Ten times a year we need the piece that joins a slim gripping lance to the 72 mm barrel behind it, which holds the actuator. From the barrel's front face, which has four M4 threads at 60°, 120°, 240° and 300° on a 56 mm circle and two 3 mm dowels at 0° and 180° that stand out 4 mm, the lance's 20 mm tube begins at 26 mm and carries two opposite M4 threads at 42 mm, at 90° and 270°; an M6 pull rod runs along the axis, with a lock nut that reaches to 11 mm and is set before this piece goes on. The lance holds 5 kg at 360 mm from that face, which gives 18 N m, and the view past it from a camera alongside, whose front is 50 mm ahead of that face, should stay open.

The piece steps from 72 mm down to a 20 mm tube, and a taper does this stiffly. The camera's view stays open because the piece ends level with the camera's front. It is round throughout, so it is turned from 6061-T6 and then drilled.

It is 50 mm long. The nose is 32 mm across, with a seat 24 mm deep for the tube. The seat is bored to 20.08 mm, which leaves a glue line of 0.04 mm all round, and two radial holes take screws into the tube's threads.

At the back, a 40 mm bore clears the lock nut and tapers to 14 mm for the rod, so the cone can slide over a rod that is already locked.

The four M4 screws sit in pockets sunk through the taper, on 8 mm of metal. A driver reaches them from the front. They aren't evenly spaced: each stands 14 mm from one middle line and 24.2 mm from the other. Bending about one line or the other puts 18 / (4 × 0.014) = 321 N or 18 / (4 × 0.0242) = 186 N on each, and the worst slant between them puts √(321² + 186²) = 371 N on one, which is little for an M4. Two dowel holes set the lance's angle on the barrel.

The model, in build123d:

```python
"""Lance cone. The barrel's front face is at z = 122, and the lance points to +z."""

from build123d import *

CLEAR = {3: 3.4, 4: 4.5, 5: 5.5, 6: 6.6, 8: 9, 10: 11}  # ISO 273 medium
SPOT = {3: 6.5, 4: 8, 5: 10, 6: 11, 8: 15, 10: 18}  # DIN 974 counterbores
BOND = 0.08
LEAD = 0.5
SNUG = 0.02
TOOL_D = 72
TOOL_END = 122
TOOL_PCD = 56
TOOL_ANGLE = 60
TOOL_DOWEL = (3, 8)
CONE_END = 172
CONE_NOSE = 32
LANCE = (20, 12)
LANCE_SOCKET = 24
LANCE_SEAT = LANCE[0] + BOND
UP = (Align.CENTER, Align.CENTER, Align.MIN)


def outline(corners, plane=Plane.XY):
    """A sketch through (u, v) corners; a third number rounds that corner."""
    with BuildSketch(plane) as sketch:
        Polygon(*(c[:2] for c in corners), align=None)
        for u, v, r in (c for c in corners if len(c) > 2):
            fillet(sketch.vertices().sort_by_distance((u, v, 0))[0], r)
    return sketch.sketch


def half_section(*corners):
    """The section of a round piece through (diameter, z) corners; a third number chamfers the corner, or rounds it if negative."""
    points, out = [Vector(c[0] / 2, c[1]) for c in corners], []
    for k, (corner, p) in enumerate(zip(corners, points)):
        edge = corner[2] if len(corner) > 2 else 0
        if edge > 0:
            out += [tuple(p + (q - p).normalized() * edge)[:2] for q in (points[k - 1], points[(k + 1) % len(points)])]
        else:
            out.append((p.X, p.Y, -edge) if edge else (p.X, p.Y))
    return outline(out, Plane.XZ)


def circle_of(r, z, count, start=0, under=False):
    """Places on a bolt circle; their z points out of the face that is drilled."""
    return [Rot(0, 0, start + k * 360 / count) * Pos(r, 0, z) * Rot(180 * under, 0, 0) for k in range(count)]


def around(d, z, count, start=None):
    """Places on the outside of a barrel, their z pointing outward."""
    start = 180 / count if start is None else start
    return [Rot(0, 0, start + k * 360 / count) * Pos(d / 2, 0, z) * Rot(0, 90, 0) for k in range(count)]


def drilled(places, d, depth):
    with Locations(*(at * Pos(0, 0, -depth) for at in places)):
        Cylinder(d / 2, depth + LEAD, align=UP, mode=Mode.SUBTRACT)


def counterbored(places, m, sink, depth):
    drilled(places, SPOT[m], sink)
    drilled(places, CLEAR[m], depth)


def tool_screws(z, under=False):
    return [at for start in (TOOL_ANGLE, -TOOL_ANGLE) for at in circle_of(TOOL_PCD / 2, z, 2, start, under)]


def tool_dowels(z, under=False):
    return circle_of(TOOL_PCD / 2, z, 2, 0, under)


with BuildPart() as cone:
    revolve(half_section((40, TOOL_END), (TOOL_D, TOOL_END, LEAD), (TOOL_D, TOOL_END + 10), (CONE_NOSE, CONE_END - 16), (CONE_NOSE, CONE_END, LEAD), (LANCE_SEAT, CONE_END, LEAD), (LANCE_SEAT, CONE_END - LANCE_SOCKET), (14, CONE_END - LANCE_SOCKET), (14, TOOL_END + 22), (40, TOOL_END + 9)), Axis.Z)
    counterbored(tool_screws(CONE_END), 4, CONE_END - TOOL_END - 8, CONE_END - TOOL_END)
    drilled(tool_dowels(TOOL_END, under=True), TOOL_DOWEL[0] + SNUG, TOOL_DOWEL[1] / 2 + 1)
    drilled(around(CONE_NOSE, CONE_END - 8, 2), CLEAR[4], 7)

result = cone.part
```
